- Needed: 1,600 a year, alike for both ends of a belt axis; no money for a casting die.
- Job: closes the rail's end, carries the pulley and stops the carriage.
- Datum: rail's end face, centreline, underside. Rail 45 x 45, its sides hollowed 1.3 deep from 8 to 23 up.
- Rail threads: M4 at ±8.5, 10 up, and ±10.5, 30.5 up. Two 6 mm rods stand out 3 mm at ±16.5, 39.5 up. M3 square nuts enter side slots 26.5 up.
- Pulley axis: 25 out, 29 up, crosswise. Flanges 27 mm; the assembled spindle goes in from the side. Belt 15 wide, 11.9 above and below the axis.
- Bearing caps: spigot 27.97, rim 34 x 2.5, three M3 countersunk screws centred on the rim's edge, one straight above the axis, the others 20 degrees below level on either side.
- Motor bracket: M4 on a 28 square round the axis.
- End cover: M4 at ±17, 6 and 47 up.
- Bumpers: 7.5 mm, 4.4 mm stems, at ±17, 48.5 up.
- A plate passes 56 up.
- Loads: belt 270 N, bumpers 930 N.

Without a casting die, this is a milled part: 6061 bar, cut in five set-ups.

The block is 48 long, 45 wide and 53 mm high. The height gives the bumpers a backing above the rail, and 1.5 mm ribs on top still pass 1.5 mm under the moving plate. The pulley room is 30 mm wide and open at the outer end, which leaves 7.5 mm side walls for the caps and bracket threads.

Both 28 mm cap seats are bored in one pass, so the bearings line up, and a spindle with 27 mm flanges fits through. A 6 mm floor meets the rail, with two 18 x 6 mm windows for the belt. Shallow 6.4 mm bores fit over the rod ends and place the housing.

The bumpers' 930 N acts 48.5 mm up. Tipping about the lower edge, it puts about 670 N on each upper rail screw, well within an M4. Side notches let the switch nuts in.

The model, in FreeCAD:

```python
"""Housing. From the rail's end at x = 0 outward; drive and idler ends are alike."""

import math
import FreeCAD as App
import Part
from FreeCAD import Vector

EDGE, LEAD = 0.5, 0.3  # edge breaks and lead-ins, large and small
PITCH = {2: 0.4, 2.5: 0.45, 3: 0.5, 4: 0.7, 5: 0.8}  # ISO 261 coarse
CLEAR = {2: 2.2, 2.5: 2.9, 3: 3.4, 4: 4.5, 5: 5.5}  # ISO 273 medium, M2 fine
SINK_D, SINK_RELIEF = 6.72, 0.2  # head of ISO 10642 M3; the housing's half is sunk wider, so that the head bears on the cap
DRILL_POINT = 118
RAIL_W = 45
FLUTE_LOW, FLUTE_HIGH, FLUTE_DEEP = 8, 23, 1.3  # hollow band along each side
SENSOR_Z = 26.5
ROD_D = 6
ROD_Y = 16.5
ROD_Z = 39.5
ROD_OUT, ROD_PLAY, ROD_END_PLAY = 3, 0.4, 0.2  # the rods' ends pilot the housings, with play for the extrusion's scatter
PORTS = [(side * y, z) for y, z in ((8.5, 10), (10.5, 30.5)) for side in (-1, 1)]  # screw ports
BELT_PITCH = 3
TEETH = 25
PITCH_R = TEETH * BELT_PITCH / math.tau
AXLE_X, AXLE_Z = 25, 29  # pulley axis, from the rail's end and underside
CAP_D = 34
CAP_RIM = 2.5
CAP_SPIGOT = 28
CAP_RIM_PLAY = 0.1
CAP_SCREW_ANGLES = (90, 200, 340)
CAP_SCREWS = [(CAP_D / 2 * math.cos(math.radians(a)), CAP_D / 2 * math.sin(math.radians(a))) for a in CAP_SCREW_ANGLES]
HOUSING_L, HOUSING_H, HOUSING_FLOOR, HOUSING_EDGE = 48, 53, 6, 1
CAVITY_W, CAVITY_H, CAVITY_R = 30, 45, 6.5
WINDOW_W, WINDOW_H = 18, 6  # belt ways
WINDOW_Z = [AXLE_Z - PITCH_R, AXLE_Z + PITCH_R]
RIBS, RIB_PITCH, RIB_GAP, RIB_H, RIB_START, RIB_CORNER = 7, 3.6, 1.5, 1.5, 12, 2
RIB_W = RIBS * RIB_PITCH - RIB_GAP
RIB_GAPS = [(k - (RIBS - 2) / 2) * RIB_PITCH for k in range(RIBS - 1)]
BRACKET_SQUARE = 28  # M4 holes for a motor bracket. Where the moving plate runs over the bracket, it is 52 high at most for its first 24 out from the housing's side
BRACKET_HOLES = [(AXLE_X + a * BRACKET_SQUARE / 2, AXLE_Z + b * BRACKET_SQUARE / 2) for a in (-1, 1) for b in (-1, 1)]
NOTCH_L, NOTCH_H, NOTCH_DEEP = 5.5, 5.8, 3.8  # lets nuts into the side slots
SCALLOP_ANGLE = 30  # runs the rail's hollow band out
COVER_HOLES = [(y, z) for y in (-17, 17) for z in (6, 47)]
COVER_THREAD = 7.2
BUMPER_Y = 17
BUMPER_Z = 48.5
STEM_D = 4
STEM_HOLE_DEEP = 8.5  # the squeezed stem grows longer, and shuts air in ahead of it
END_POCKET_R = 1.6
X, Y, Z = Vector(1, 0, 0), Vector(0, 1, 0), Vector(0, 0, 1)


def edges_along(shape, axis):
    """The straight edges of a block that run along an axis."""
    return [e for e in shape.Edges if (e.Vertexes[1].Point - e.Vertexes[0].Point).cross(axis).Length < 1e-6]


def rounded_box(length, width, height, corner, axis, radius):
    """A box with its edges along one axis rounded."""
    box = Part.makeBox(length, width, height, corner)
    return box.makeFillet(radius, edges_along(box, axis))


def point_length(d):
    return d / 2 / math.tan(math.radians(DRILL_POINT / 2))


def core_depth(d, thread):
    """The tap drill goes two pitches further than the thread."""
    return thread + 2 * PITCH[d]


def bored(d, depth, point, into):
    return Part.makeCylinder(d / 2, depth, point, into)


def drilled(d, depth, point, into):
    """A blind hole, with the drill's point."""
    tip = Part.makeCone(d / 2, 0, point_length(d), point + into * depth, into)
    return bored(d, depth, point, into).fuse(tip)


def tapped(d, thread, point, into):
    core = drilled(d - PITCH[d], core_depth(d, thread), point, into)
    return core.fuse(bored(d, thread, point, into))


def sunk(d, small, point, into):
    """A 90 degree cone from d at the face down to small."""
    return Part.makeCone(d / 2, small / 2, (d - small) / 2, point, into)


FLUTE_R = ((FLUTE_HIGH - FLUTE_LOW) ** 2 / 4 + FLUTE_DEEP**2) / (2 * FLUTE_DEEP)
FLUTE_Y, FLUTE_Z = RAIL_W / 2 - FLUTE_DEEP + FLUTE_R, (FLUTE_LOW + FLUTE_HIGH) / 2

side, wall = RAIL_W / 2, (RAIL_W - CAVITY_W) / 2
part = Part.makeBox(HOUSING_L, RAIL_W, HOUSING_H, Vector(0, -side, 0))
part = part.makeChamfer(HOUSING_EDGE, edges_along(part, X))

ribs = Part.makeBox(HOUSING_L - RIB_START, RIB_W, RIB_H, Vector(RIB_START, -RIB_W / 2, HOUSING_H))
ribs = ribs.makeFillet(RIB_CORNER, [e for e in edges_along(ribs, Z) if e.CenterOfMass.x < RIB_START + 1])
for y in RIB_GAPS:
    ribs = ribs.cut(Part.makeBox(HOUSING_L, RIB_GAP, RIB_H, Vector(RIB_START, y - RIB_GAP / 2, HOUSING_H)))
# the ribs rise from the top face
slope = Part.makePolygon([
    Vector(RIB_START, -side, HOUSING_H + EDGE),
    Vector(RIB_START + RIB_H - EDGE, -side, HOUSING_H + RIB_H),
    Vector(RIB_START, -side, HOUSING_H + RIB_H),
    Vector(RIB_START, -side, HOUSING_H + EDGE),
])
ribs = ribs.cut(Part.Face(slope).extrude(Vector(0, 2 * side, 0)))
part = part.fuse(ribs).removeSplitter()

# pulley room
corner = Vector(HOUSING_FLOOR, -CAVITY_W / 2, (HOUSING_H - CAVITY_H) / 2)
cuts = [rounded_box(HOUSING_L, CAVITY_W, CAVITY_H, corner, X, CAVITY_R)]
# belt ways
for z in WINDOW_Z:
    corner = Vector(0, -WINDOW_W / 2, z - WINDOW_H / 2)
    cuts.append(rounded_box(HOUSING_FLOOR, WINDOW_W, WINDOW_H, corner, X, END_POCKET_R))
for y, z in PORTS:
    cuts.append(bored(CLEAR[4], HOUSING_FLOOR, Vector(0, y, z), X))
for y, z in COVER_HOLES:
    cuts.append(tapped(4, COVER_THREAD, Vector(HOUSING_L, y, z), -X))

# cuts on the +y side, repeated on the other
side_cuts = [
    bored(ROD_D + ROD_PLAY, ROD_OUT + ROD_END_PLAY, Vector(0, ROD_Y, ROD_Z), X),
    drilled(STEM_D, STEM_HOLE_DEEP, Vector(0, BUMPER_Y, BUMPER_Z), X),
    Part.makeCone(
        FLUTE_R,
        FLUTE_R - 2 * FLUTE_DEEP,
        2 * FLUTE_DEEP / math.tan(math.radians(SCALLOP_ANGLE)),
        Vector(0, FLUTE_Y, FLUTE_Z),
        X,
    ),
    rounded_box(
        2 * NOTCH_L,
        NOTCH_DEEP,
        NOTCH_H,
        Vector(-NOTCH_L, side - NOTCH_DEEP, SENSOR_Z - NOTCH_H / 2),
        Y,
        END_POCKET_R,
    ),
]
rim = Vector(AXLE_X, side - CAP_RIM, AXLE_Z)
side_cuts += [
    bored(CAP_SPIGOT, wall + 1, Vector(AXLE_X, side, AXLE_Z), -Y),
    bored(CAP_D + CAP_RIM_PLAY, CAP_RIM, rim, Y),
    sunk(CAP_SPIGOT + 2 * LEAD, CAP_SPIGOT, rim, -Y),
]
for x, z in CAP_SCREWS:
    point = Vector(AXLE_X + x, side, AXLE_Z + z)
    side_cuts.append(bored(3, side, point, -Y))
    side_cuts.append(sunk(SINK_D + SINK_RELIEF, 3, point, -Y))
for x, z in BRACKET_HOLES:
    point = Vector(x, side, z)
    side_cuts.append(bored(4, side, point, -Y))
    side_cuts.append(sunk(4 + 2 * EDGE, 4, point, -Y))

for tool in cuts + side_cuts + [c.mirror(Vector(0, 0, 0), Y) for c in side_cuts]:
    part = part.cut(tool)

result = part
Part.show(result)
```
